A servo motor needs its safety signs, one round and two triangular, where a fitter sees them before opening the rear cover. They go on the cover's painted aluminium end, on the flat floor of a round recess 65 mm in diameter and 0.5 mm deep, centred on the shaft axis, and must stay readable in oil mist and warmth for the motor's life; 20,000 motors are built a year.

The signs must lie flat, resist oil and go on in one movement, so all three share one piece of self-adhesive polyester film, cut on a steel-rule die.

The outline follows the signs: a circle 17.4 mm across at the top, over a base 37 mm wide that narrows to 16 mm, with room for the two triangles side by side. The base corners are rounded to 1.2 mm, because a sharp film corner lifts first.

At 0.1 mm thick the film lies well below the recess's 0.5 mm rim, which shields its edge from wiping and knocks. The farthest corner is about 21 mm from the centre, so there are more than 11 mm to the recess wall and placing it by hand needs no jig.

The model, in build123d:

```python
"""Warning label. A round sign over two triangular ones."""

from math import radians, sin, tan
from build123d import *

label_thick, label_top, label_top_r, label_base, label_half, label_neck_half = 0.1, 5, 8.7, -10, 18.5, 8


def bend_arc(before, point, after, radius):
    """Start, middle and end of the arc that rounds the corner at point."""
    back, on = ((p - point).normalized() for p in (before, after))
    half = radians(back.get_angle(on)) / 2
    return [point + back * (radius / tan(half)), point + (back + on).normalized() * (radius / sin(half) - radius), point + on * (radius / tan(half))]


def corner_arc(before, corner, after):
    """The arc at a corner (u, v, radius); the point alone if it is sharp."""
    return bend_arc(*(Vector(p[:2]) for p in (before, corner, after)), corner[2]) if len(corner) > 2 else [Vector(corner)]


def outline(points, plane=Plane.XY):
    """A sketch through corners (u, v) or (u, v, radius)."""
    if sum(a[0] * b[1] - b[0] * a[1] for a, b in zip(points, [*points[1:], points[0]])) < 0:
        points = points[::-1]
    arcs = [corner_arc(points[k - 2], points[k - 1], p) for k, p in enumerate(points)]
    edges = [Edge.make_three_point_arc(*arc) for arc in arcs if len(arc) == 3]
    edges += [Edge.make_line(arcs[k - 1][-1], arc[0]) for k, arc in enumerate(arcs) if (arcs[k - 1][-1] - arc[0]).length > 1e-6]
    with BuildSketch(plane) as sketch:
        add(Face(Wire(edges)))
    return sketch.sketch


with BuildPart() as label:
    with BuildSketch():
        add(outline([(label_half, label_base, 1.2), (label_neck_half, label_top), (-label_neck_half, label_top), (-label_half, label_base, 1.2)]))
        with Locations((0, label_top)):
            Circle(label_top_r)
    extrude(amount=label_thick)

result = label.part
```
